- This part lines the hole of a lathe chuck and keeps coolant and chips away from the piston that slides around it.
- Datum: the chuck's front face and axis.
- The body offers a recess 93 mm across and 7 deep, then a 75 mm bore down to 34.8 deep.
- Three jaws, 31 mm wide and up to 33 deep, cross it at 0, 120 and 240 degrees.
- Three M5 threads wait at 41.5 mm radius, midway between the jaws. Screw heads mustn't stand proud.
- The piston's 75 mm bore carries an O-ring in a 2 mm groove. The groove's middle moves from 37.5 to 69.5 deep.
- A ring on the piston comes forward to 72 deep.
- Bar of 60 mm must pass, and may knock against the inside.

The seal's path sets the length. At full stroke the groove's rear edge is 70.5 mm deep, so the sleeve stays cylindrical to exactly there. It then tapers over 1 mm to lead the O-ring on, and ends at 71.5, half a millimetre short of the piston's ring.

The sleeve is 74.96 mm outside and 70 inside at its narrowest, which leaves a 2.5 mm wall there and 5 mm of room all round the bar. The rear of the hole flares to 72 mm, so bar fed from behind doesn't catch.

A 7 mm collar fills the body's recess. Its screw seats are 5 mm deep, which sinks an M5 head flush and leaves 2 mm under it. Slots 31.4 mm wide let the jaws through and end 3.5 mm ahead of the groove's foremost edge.

It is turned from 42CrMo4, milled, nitrided against scuffing and ground where the O-ring runs.

The part in CadQuery (millimetres):

```python
"""Bushing."""

import cadquery as cq

PLAY = 0.04
EDGE = 1
JAW_W = 31
GUIDE_DEEP = 33
MIDWAY = 60
BORE, MOUTH_D, MOUTH_L, FLARE_AT, SLEEVE_D, SLEEVE_L = 70, 71, 27, 62, 75, 71.5
COLLAR_D, COLLAR_H, BEVEL_D, BEVEL_H = 93, 7, 86.5, 0.8
CAP_R = 41.5
CAP_SINK = 10
CAP_SEAT = 5


def turned(*profile):
    """A solid of revolution about z from (diameter, z) corners."""
    return (
        cq.Workplane("XZ")
        .polyline([(d / 2, z) for d, z in profile])
        .close()
        .revolve(360, (0, 0, 0), (0, 1, 0))
    )


sleeve = SLEEVE_D - PLAY
bushing = turned(
    (MOUTH_D, 0), (BEVEL_D, 0), (COLLAR_D - 0.3, -BEVEL_H), (COLLAR_D - 0.3, -COLLAR_H), (sleeve, -COLLAR_H),
    (sleeve, EDGE - SLEEVE_L), (sleeve - 1, -SLEEVE_L), (BORE + 2, -SLEEVE_L), (BORE, -FLARE_AT),
    (BORE, -MOUTH_L), (MOUTH_D, -MOUTH_L),
)

guides = (
    cq.Workplane("XY")
    .polarArray(COLLAR_D / 2, 0, 360, 3)
    .rect(COLLAR_D / 2, JAW_W + 0.4)
    .extrude(-GUIDE_DEEP)
)
seats = (
    cq.Workplane("XY")
    .polarArray(CAP_R + CAP_SINK / 2, MIDWAY, 360, 3)
    .slot2D(2 * CAP_SINK, CAP_SINK)
    .extrude(-CAP_SEAT)
)
holes = (
    cq.Workplane("XY")
    .polarArray(CAP_R, MIDWAY, 360, 3)
    .circle(5.5 / 2)
    .extrude(-SLEEVE_L)
)

result = bushing.cut(guides).cut(seats).cut(holes)
```
